Needed 1,500 times a year, this piece closes the rear of a stepper motor and carries the shaft's rear bearing, 47 x 14 mm, which must be free to slide as the shaft warms. The bearing's pocket must be true within 0.02 mm to the spigot that centres the cover in the housing tube. From the end of the housing tube (128 mm outside, 120 mm H6 bore), the bearing reaches 2 mm inward and 12 mm outward, followed by a 0.5 mm shim and a wave spring 2 mm high that pushes with 125 N; four M5 tie screws at 56 mm radius on the diagonals, with heads 8.5 mm wide and 5 mm high on 0.6 mm washers, pull with 4 kN each, and a 2 mm clocking pin at 270 degrees reaches 57.9 mm radius, 2.5 mm inside the tube. Inside the tube, the plug of the motor's leads comes within 6.4 mm of that end, up to 52 mm from the axis. The bearing brings up to 1.0 kN radially, and the motor may extend 30 mm beyond the tube.

Bearing and tube have to share one centre, so pocket, spigot and seat are turned in a single chucking on a gravity die casting of A356.

The pocket is finished to 47 H6: close enough to centre the bearing, free enough for it to slide. It is 16.5 mm deep, which is the bearing, the shim and the spring at its working height, and leaves a 4.5 mm floor. The whole cover stands 19 mm behind the tube.

Wells with 3 degrees of draft lighten the inside. They leave a 5 mm floor, a hub with 6.5 mm of wall round the pocket, and ribs out to 14 mm bosses, so the screws press on solid columns. Their heads sink into seats 11 mm wide and 6 mm deep; head and washer need 5.6 mm, so nothing stands out at the back. The 119.98 mm spigot is 4 mm long, with a notch for the clocking pin.

The model, in CadQuery:

```python
"""Rear cover. z = 0 is the face that meets the tube."""

import cadquery as cq

body_d = 128
cover_len = 19
edge_break = 0.3
lead_in = 0.5
rim_chamfer = 1
tie_r = 56
tie_hole = 5.5
tie_angle = 45
clock_d, clock_len, clock_angle = 2, 6, -90
clock_tip = body_d / 2 - 0.1 - clock_len  # from the axis
clock_w, clock_depth = clock_d + 0.1, 3  # the notches; their depth in the spigots
bearing_d = 47
bearing_w = 14
pocket_d = bearing_d + 0.015
spigot_len, spigot_play = 4, 0.02  # fine-turned h6 in ground H6 registers: they centre the rotor
cover_dish_d, cover_dish = 100, 2  # room for the plug
shim_t = 0.5
wave_h = 2
rear_bore = 120
hub_d, well_d = 60, 110
rib_w, boss_d = 5, 14
well_corner, well_fillet, cast_draft = 3, 2, 3
floor_t = 5
tie_seat_d, tie_seat_depth = 11, 6


def wells(depth):
    """Four cored wells between hub, rim, ribs and screw bosses, sunk from z = 0."""
    plan = (
        cq.Sketch()
        .circle(well_d / 2)
        .circle(hub_d / 2, mode="s")
        .parray(tie_r, 0, 360, 4)
        .circle(boss_d / 2, mode="s")
        .reset()
        .rect(2 * tie_r, rib_w, mode="s")
        .rect(rib_w, 2 * tie_r, mode="s")
        .vertices()
        .fillet(well_corner)
        .reset()
    )
    return (
        cq.Workplane("XY")
        .placeSketch(plan)
        .extrude(-depth, taper=cast_draft)
        .faces("<Z")
        .edges()
        .fillet(well_fillet)
        .rotate((0, 0, 0), (0, 0, 1), tie_angle)
    )


def clock_notch(width=clock_w):
    """The notch that takes a clocking pin, open to the rim."""
    return (
        cq.Workplane("XY", origin=(0, 0, spigot_len))
        .transformed(rotate=(0, 0, clock_angle))
        .center(clock_tip + clock_len / 2, 0)
        .slot2D(clock_len + width, width)
        .extrude(-clock_depth)
    )


cover_spigot = rear_bore - spigot_play
cover_pocket = cover_dish - bearing_w - shim_t - wave_h
cover_dish_rim = cover_dish_d + 2 * (spigot_len - cover_dish)

cover = (
    cq.Workplane("XZ")
    .polyline([
        (0, -cover_len), (body_d / 2 - rim_chamfer, -cover_len), (body_d / 2, rim_chamfer - cover_len),
        (body_d / 2, -edge_break), (body_d / 2 - edge_break, 0), (cover_spigot / 2, 0),
        (cover_spigot / 2, spigot_len - lead_in), (cover_spigot / 2 - lead_in, spigot_len),
        (cover_dish_rim / 2, spigot_len), (cover_dish_d / 2, cover_dish),
        (pocket_d / 2 + lead_in, cover_dish), (pocket_d / 2, cover_dish - lead_in),
        (pocket_d / 2, cover_pocket), (0, cover_pocket)])
    .close()
    .revolve(360, (0, 0, 0), (0, 1, 0))
    .cut(wells(spigot_len + cover_len - floor_t).translate((0, 0, spigot_len)))
    .faces("<Z")
    .workplane()
    .polarArray(tie_r, tie_angle, 360, 4)
    .cboreHole(tie_hole, tie_seat_d, tie_seat_depth)
    .cut(clock_notch())
)

result = cover
```
